Each door of an upright laboratory freezer is a foam-filled box. This part is its visible front and its hinge side.

Sizes run from the door's handle edge (across) and its front face (depth).

- Door: 688 mm wide, 1694 mm high, 66 mm deep.
- Handle edge: a plastic grip profile takes over at 20 mm depth.
- Hinge edge: covered to the full depth. On the rear, a plastic frame begins 680 mm across, flush at 66 mm. The magnetic seal runs 14 mm inside that frame's edge; no metal may reach it from the warm side.
- Ends: closed by 3 mm steel caps that fit inside.
- Foam bonds to nearly the whole inner face. Hinge loads go into the caps.
- The same part must serve left and right doors.
- The freezer is close to its weight limit, so save mass.
- Room air at 25 °C; wiped with detergent or 70% ethanol.
- 3,000 a year, without press tools.

Foam backs this sheet nearly everywhere and the hinges bear on the caps, so it can be thin. I use DC01 steel of 0.6 mm, cut by laser, bent and powder coated. With about 1.3 m² of sheet, 0.8 mm would add 1.3 x 0.2 x 7.85 = 2 kg to each door.

All bends run the full 1694 mm, and there are no holes. The skin can therefore be turned end over end for the other door, which leaves one part number and one bending set-up.

At the handle edge the sheet turns back and stops at 20 mm, where the grip starts. At the hinge edge it covers all 66 mm and ends in an 8 mm lip against the plastic frame. The lip stays 14 mm outside the seal line, so the steel carries no cold round the seal.

Both long front edges have a 7 mm bevel, and the bends have an inside radius of 4 mm.

The laser leaves the cut edges sharp, and at the door's top and bottom they lie bare. Left so, they can cut a hand that wipes the door, and the powder coat thins out on them. I therefore have all edges of the flat blank broken by 0.2 mm on both faces, in a brush deburring machine, before the sheet is bent and coated. Of the 0.6 mm edge, 0.2 mm stays flat. The model draws the edges square and gives the break as a note.

The model, in FreeCAD:

```python
"""Door skin. X runs across from the cabinet's middle, so the handle edge is at X = 22; Y is the depth from the front face; Z = 0 is at mid-height."""

import math

import FreeCAD as App
import Part
from FreeCAD import Vector

DOOR_SKIN = 0.6  # its cut edges are broken by 0.2 on both faces, before bending and coating; drawn square
EDGE_R = 4
BAY = 367
DOOR_IN, DOOR_OUT, DOOR_LOW, DOOR_TOP, DOOR_T, BEVEL = 22, 710, 146, 1840, 66, 7
DOOR_H = DOOR_TOP - DOOR_LOW
LIP = 20
FRAME_W = 670


def about(middle, size):
    return middle - size / 2, middle + size / 2


def rounded(points, r):
    """Edges along the points, with each corner between them rounded to the radius r."""
    edges = []
    start = points[0]
    for a, p, b in zip(points, points[1:], points[2:]):
        u, v = (a - p).normalize(), (b - p).normalize()
        half = u.getAngle(v) / 2
        reach = r / math.tan(half)
        middle = p + (u + v).normalize() * (r / math.sin(half) - r)
        edges.append(Part.LineSegment(start, p + u * reach).toShape())
        edges.append(Part.Arc(p + u * reach, middle, p + v * reach).toShape())
        start = p + v * reach
    edges.append(Part.LineSegment(start, points[-1]).toShape())
    return edges


def fold(points, t, span, r):
    """Sheet t thick, to the left of the points, bent left at each of them to the inside radius r."""
    low, high = span
    face = [Vector(x, y, low) for x, y in points]
    along = [(b - a).normalize() for a, b in zip(face, face[1:])]
    left = [Vector(-d.y, d.x, 0) for d in along]
    back = [p + (m + n) * (t / (1 + m.dot(n))) for p, m, n in zip(face, left[:1] + left, left + left[-1:])]
    edges = rounded(face, r + t)
    edges.append(Part.LineSegment(face[-1], back[-1]).toShape())
    edges += rounded(back[::-1], r)
    edges.append(Part.LineSegment(back[0], face[0]).toShape())
    return Part.Face(Part.Wire(edges)).extrude(Vector(0, 0, high - low))


result = fold([(DOOR_IN, LIP), (DOOR_IN, BEVEL), (DOOR_IN + BEVEL, 0), (DOOR_OUT - BEVEL, 0), (DOOR_OUT, BEVEL), (DOOR_OUT, DOOR_T), (BAY + FRAME_W / 2, DOOR_T)], DOOR_SKIN, about(0, DOOR_H), EDGE_R)

Part.show(result)
```
